Release gear hangs between the hull of an underwater vehicle and the load under its belly. This part closes that space on the port side. Stations run forward from x = 0, heights from the hull's axis.

- Hull radius: 275 mm, not to be touched.
- Two welded ribs at x −395 and 420 offer flat faces 160.2 mm from the centre plane, with M8 threads at heights −312 and −358 (rear) and −272 and −358 (front).
- A separate nose piece begins at x 447.
- The load is a cylinder of 153 mm greatest radius, its axis at −506. It must fall freely. The part should lap its upper side.
- Behind the rear rib, the flow should close in towards the centre.
- Only water drag and knocks on deck act on it. It comes off for work on the gear.
- Sea water. 25 a year.

A cover that takes knocks and is often removed is best as one stiff sheet on a few screws. I use 4.76 mm 5052 plate, laser-cut, at about 3 kg.

It runs from x 445 to −540 and from height −235 down to −468. It laps the load's upper side and still stands about 12 mm clear of it at the lower edge. Below that edge nothing is in the way of the fall.

Behind x −410 the plate is rolled inward by 22 degrees round a 150 mm radius to close the flow. That brings its end to 125 mm from the centre plane, where the hull reaches down to −245. A straight top edge at −235 would run into the hull, so the edge slopes down to −253 there. Its inner corner comes nearest to the hull just behind the bend, and clears it by 3.4 mm. With the whole edge 3 mm higher, only 0.9 mm would be left. The screws' play in their holes takes 0.5 mm of that, and a rolled hull is easily out of round by the rest, so the plate could touch.

Four M8 screws hold it: round holes at the rear rib, and at the front rib slots that are centred on the screws' places, with 7 mm each way. They take up a front rib that is welded too close to the rear one or too far from it. Slots that run only aft would take up just 1 mm if the ribs stand too far apart, which is little over 815 mm.

The part in OpenSCAD (millimetres):

```openscad
// Port keel plate.

$fn = 96;
eps = 0.01;

CLEAR_8 = 9;  // ISO 273 medium
PLATE = 4.76;
KEEL_HALF = 165;
KEEL_TOP = -235;
KEEL_BOTTOM = -468;
KEEL_SEAM = 445;
KEEL_END = -540;
KEEL_KNEE = -440;
KEEL_KNEE_R = 150;
KEEL_TUCK = 22;
KEEL_END_TOP = -253;  // the top edge clears the hull by 3.4
KEEL_SLOT = 14;  // centred on the plates' front screws
RIB_X = [-395, 420];
RIB_HOLES = [-272, -312, -358];
KEEL_PLATE_HOLES = [
    [RIB_X[0], RIB_HOLES[1]],
    [RIB_X[0], RIB_HOLES[2]],
    [RIB_X[1], RIB_HOLES[0]],
    [RIB_X[1], RIB_HOLES[2]]
];

// The knee's bend, and the straight tuck from there to the end
knee_outer = KEEL_KNEE_R + PLATE;
knee_setback = knee_outer * tan(KEEL_TUCK / 2);
knee_centre = [KEEL_KNEE + knee_setback, -KEEL_HALF + knee_outer];
knee_steps = 16;
inward = [sin(KEEL_TUCK), cos(KEEL_TUCK)];
tuck_start = knee_centre - knee_outer * inward;
tuck_end = [KEEL_END, -KEEL_HALF + (KEEL_KNEE - KEEL_END) * tan(KEEL_TUCK)];
tuck_length = norm(tuck_end - tuck_start);

function knee(r) = [
    for (i = [0 : knee_steps])
        let (a = KEEL_TUCK * i / knee_steps)
        knee_centre - r * [sin(a), cos(a)]
];

function reversed(points) = [for (i = [len(points) - 1 : -1 : 0]) points[i]];

// The section of the bent sheet
module keel_section() {
    polygon(concat(
        [[KEEL_SEAM, -KEEL_HALF]],
        knee(knee_outer),
        [tuck_end, tuck_end + PLATE * inward],
        reversed(knee(KEEL_KNEE_R)),
        [[KEEL_SEAM, -KEEL_HALF + PLATE]]
    ));
}

// The top edge follows the hull
module hull_cut() {
    slope = (KEEL_TOP - KEEL_END_TOP) / tuck_length;
    past_end = tuck_length + 1;

    translate([tuck_start[0], tuck_start[1], 0])
        rotate([90, 0, -KEEL_TUCK])
            linear_extrude(4 * PLATE, center = true)
                polygon([
                    [0, KEEL_TOP],
                    [0, KEEL_TOP + 1],
                    [-past_end, KEEL_TOP + 1],
                    [-past_end, KEEL_TOP - slope * past_end]
                ]);
}

module screw_holes() {
    translate([0, -KEEL_HALF + PLATE + eps, 0])
        rotate([90, 0, 0])
            linear_extrude(PLATE + 2 * eps) {
                for (i = [0, 1])
                    translate(KEEL_PLATE_HOLES[i])
                        circle(d = CLEAR_8);
                for (i = [2, 3])
                    translate(KEEL_PLATE_HOLES[i])
                        hull()
                            for (side = [-1, 1])
                                translate([side * KEEL_SLOT / 2, 0])
                                    circle(d = CLEAR_8);
            }
}

module keel_plate() {
    difference() {
        translate([0, 0, KEEL_BOTTOM])
            linear_extrude(KEEL_TOP - KEEL_BOTTOM)
                keel_section();
        hull_cut();
        screw_holes();
    }
}

mirror([0, 1, 0])
    keel_plate();
```
